On the side of each robot segment, two sleeved 30 V power wires lie in an insulating block, and a cover must press them down and shut off their splices. From the centre of the block's 30 x 34 mm face, the 4.2 mm wires run across it in beds 3.6 mm deep, one above and one below the middle, and two M3 screws pass at y = ±13. A fuse holder 8 mm wide sits on the cover under the same screws, and a 1.6 mm lead from the upper splice, at (0, 4.3), has to reach it; 20 are needed a year, for indoor use.

The cover clamps, insulates and carries the fuse, so it is a plain flat plate without clips. The beds are 0.6 mm shallower than the wires, and a flat underside gives the whole squeeze when the two screws close.

It is laser-cut from 3 mm acetal sheet, which insulates and doesn't cut the sleeving. The outline follows the block's 30 x 34 mm face with 1 mm corners, so the splices are covered on every side. The screw holes are 3.4 mm.

A single 3 mm hole at (0, 4.3) takes the tap lead straight from its splice into the fuse holder. This lead then never runs in the open ahead of its fuse. The lower splice has no hole above it and stays covered.

CAD program (build123d, mm):

```python
"""Saddle lid."""

from build123d import *

CLEARANCE = {3: 3.4, 4: 4.5}  # ISO 273 holes by thread
SADDLE_L = 30
SADDLE_H = 34
LID_T = 3
BED_ROWS = (3.5, -6)
POCKET_RISE = 0.8
POCKETS = [(0, row + POCKET_RISE) for row in BED_ROWS]
TAP_HOLE = 3
HOLDER_HOLES = 26
SADDLE_SCREWS = [(0, side * HOLDER_HOLES / 2) for side in (1, -1)]


def lid_outline():
    with BuildSketch() as outline:
        RectangleRounded(SADDLE_L, SADDLE_H, 1)
        with Locations(*SADDLE_SCREWS):
            Circle(CLEARANCE[3] / 2, mode=Mode.SUBTRACT)
        with Locations(POCKETS[0]):
            Circle(TAP_HOLE / 2, mode=Mode.SUBTRACT)
    return outline.sketch


with BuildPart() as lid:
    extrude(lid_outline(), amount=LID_T)

result = lid.part
```
